We need a bracket to hold a hydraulic brake caliper on a rigid rear axle, one at each wheel, 120 a year.

The axle is a square steel tube, 40 x 40 with a 4 mm wall. Measure from its centre line. The caliper sits above the axle and is held by two M8 bolts, 44 mm apart and 70 mm up. They enter from the inboard side. The caliper's seat must lie 50 mm inboard of the brake disc's middle plane.

In hard braking the disc drags the pads with 1,600 N, along the robot, 77 mm from the centre line. It may do so in either direction. The place is wet, salty in winter, and gets stone hits.

The drag acts 50 mm outboard of the seat, so twist matters more than bending. I use a flat plate of S235, 64 wide and 8 thick. Measured to the plate's middle the offset is 54 mm, and 1,600 N makes 86 Nm of torsion. In a 64 x 8 section that is about 69 MPa of shear. Bending just above the tube, over 57 mm, adds only 17 MPa. Together they come to about 120 MPa, half the yield.

The plate is laser-cut and needs no bend. Its lower end is a fork, 40.4 wide, that drops over the square tube and reaches 10 mm below its centre line. The fork sets the height and stops the plate from turning while it is welded, and it gives weld length on three sides of the tube.

The two bolt holes are 9 mm, so the caliper can be shifted by half a millimetre along or across the plate before the M8 bolts are tightened.

The model, in build123d:

```python
"""Caliper bracket."""

from functools import cache
from build123d import *

AXLE_TUBE = 40
CALIPER_BOLTS = [(-22, 70), (22, 70)]
BRACKET_T = 8
Z = Vector(0, 0, 1)
DOWN = (Align.CENTER, Align.CENTER, Align.MAX)


def on_plane(place, points, height=0):
    return [place * Pos(x, y, height) for x, y in points]


def level(z):
    return Pos(0, 0, z)


def outline(points, radius=0, plane=Plane.XY):
    """A closed polygon as a sketch, with round corners if a radius is given."""
    with BuildSketch(plane) as sketch:
        Polygon(*(points if sum(a[0] * b[1] - a[1] * b[0] for a, b in zip(points, [*points[1:], points[0]])) > 0 else points[::-1]), align=None)
        if radius:
            fillet(sketch.vertices(), radius)
    return sketch.sketch


def bore(places, d, depth):
    """A flat-bottomed hole that goes down from each place."""
    with Locations(*places):
        Cylinder(d / 2, depth, align=DOWN, mode=Mode.SUBTRACT)


def block(xs, ys, zs, radius=0, mode=Mode.ADD):
    """A box between limits, its upright edges rounded by radius."""
    extrude(outline([(xs[0], ys[0]), (xs[1], ys[0]), (xs[1], ys[1]), (xs[0], ys[1])], radius, Plane.XY.offset(zs[0])), zs[1] - zs[0], dir=Z, mode=mode)


def both(half):
    return -half, half


@cache
def make_caliper_bracket():
    with BuildPart() as p:
        block(both(32), (-10, 82), (0, BRACKET_T), 5)
        block(both(AXLE_TUBE / 2 + 0.2), (-20, AXLE_TUBE / 2), (0, BRACKET_T), mode=Mode.SUBTRACT)
        bore(on_plane(level(BRACKET_T), CALIPER_BOLTS), 9, BRACKET_T)
    return p.part


result = make_caliper_bracket()
```
